This part carries the hinge of a sprung flap that closes a plate reader's loading slot. All sizes are from the hinge line.

- **Above:** an aluminium deck, 8 mm thick, its underside 11 mm up. It has two 3.4 mm holes, 48 apart and 14 behind the line. Screws can only be driven from above.
- **Flap:** two lugs, their inner faces 78.5 apart, hold a 3 mm pin that turns in your part.
- **On the pin:** a torsion spring between two spacers, 71 long over all. One spring leg pushes up against your part 20 behind the line and 8 above it.
- **Behind:** a foam wall, 25 from the line.

If the flap jams, the plate carrier pushes it forward with up to 45 N. Indoor use, 600 a year.

A channel hung under the deck gives the pin two bearings and the spring a roof to push on. It is laser-cut from 3 mm galvanised steel and bent twice.

It is 78 mm wide outside, so the lugs pass with about 0.25 mm a side. The 72 mm inside takes the 71 mm of spring and spacers. With the top against the deck, 3 mm of steel puts its underside 8 mm above the hinge line, where the spring leg needs it. The channel reaches 24 mm behind the line, past the leg's tip and short of the foam.

The legs are 15 mm deep, with 3.2 mm pin holes drilled after bending so that they line up. A jam puts 22.5 N on each: 22.5 / (3 x 3) = 2.5 MPa in the hole. The 2.4 mm of steel ahead of each hole is ample.

Two M3 threads in the top take screws from above, with no nut to hold underneath.

The model, in CadQuery:

```python
"""Flap bracket.

The origin is the middle of the top face, which lies against the deck: 10 behind the hinge line and 11 above it.
Z points up and -Y forward. FLAP_AXIS (y, z) and DECK_Z are places in the whole reader; only their difference in height counts here.
"""

import cadquery as cq

FLAP_AXIS = (-229, 141)

DECK_Z = 152
FLAP_BRACKET_W = 78
FLAP_BRACKET_T = 3
FLAP_BRACKET_HOLES = [(-24, 4), (24, 4)]  # M3 threads, drawn at their full 3 mm
FLAP_BRACKET_H = 15
FLAP_BRACKET_D = 28


def rounded_block(w, h, r):
    """A block as deep as the bracket, standing on its lower edge, with its two top bends rounded."""
    return (
        cq.Workplane("XY", origin=(0, 0, -FLAP_BRACKET_H))
        .box(w, FLAP_BRACKET_D, h, centered=(True, True, False))
        .edges("|Y and >Z")
        .fillet(r)
    )


# A strip bent to an inner radius of one thickness
bracket = rounded_block(FLAP_BRACKET_W, FLAP_BRACKET_H, 2 * FLAP_BRACKET_T).cut(
    rounded_block(FLAP_BRACKET_W - 2 * FLAP_BRACKET_T, FLAP_BRACKET_H - FLAP_BRACKET_T, FLAP_BRACKET_T)
)

axis_holes = (
    cq.Workplane("YZ", origin=(-FLAP_BRACKET_W / 2, 0, 0))
    .center(-10, FLAP_AXIS[1] - DECK_Z)
    .circle(3.2 / 2)
    .extrude(FLAP_BRACKET_W)
)
deck_holes = (
    cq.Workplane("XY")
    .pushPoints(FLAP_BRACKET_HOLES)
    .circle(3 / 2)
    .extrude(-FLAP_BRACKET_T)
)

result = bracket.cut(axis_holes).cut(deck_holes)
```
